- Presses on a rubber rolling diaphragm that keeps the oil in a thruster slightly above sea pressure.
- The diaphragm rolls between this piston and a 50 mm bore. It is 1 mm thick, made for a 42 mm piston, and covers the crown and the first 8 mm of the side.
- A coil spring, 26 mm outside, pushes from the other side with 30 N at its fitted length of 20 mm.
- Travel from the set position: 3 mm toward the oil at depth, up to 9 mm after slow oil loss. The fold shifts along the piston by half the travel.
- The bore's floor lies 19 mm behind the crown in the set position.
- The spring side is open to sea water; pressure is nearly equal on both sides down to 1,200 m.
- 140 a year.

The only real load is the spring's 30 N, so the choice turns on sea water and on rubber rolling over the surface. Acetal takes up little water, can't corrode and turns to a smooth finish.

The piston is a cup, 42 mm outside and 13 mm long. After 9 mm of travel the fold sits 8 + 4.5 = 12.5 mm below the crown, so a shorter skirt would let the diaphragm roll off its end. The 13 mm still leaves 6 mm behind it for warm oil to push it back. The crown's edge has a 2 mm radius, because a sharp one would cut the rubber.

Inside, a 27 mm bore keeps the 26 mm spring central, with a small chamfer to lead it in. The spring bears on a 3 mm crown. That leaves a 7.5 mm wall, which turns without chatter.

CAD program (CadQuery, mm):

```python
"""Compensator piston. z points toward the oil, and the crown lies at z = -59."""

import cadquery as cq

CAP_L = 56
PISTON_D, PISTON_Z, PISTON_L, PISTON_WALL = 42, -CAP_L - 3, 13, 3
SPRING_D = 26

PISTON_FOOT = PISTON_Z - PISTON_L

spring_bore = (
    cq.Workplane("XY", origin=(0, 0, PISTON_FOOT))
    .circle(SPRING_D / 2 + 0.5)
    .extrude(PISTON_L - PISTON_WALL)
)

result = (
    cq.Workplane("XY", origin=(0, 0, PISTON_FOOT))
    .circle(PISTON_D / 2)
    .extrude(PISTON_L)
    .faces(">Z")
    .edges()
    .fillet(2)
    .cut(spring_bore)
    .faces("<Z")
    .edges(cq.selectors.RadiusNthSelector(0))
    .chamfer(0.5)
)
```
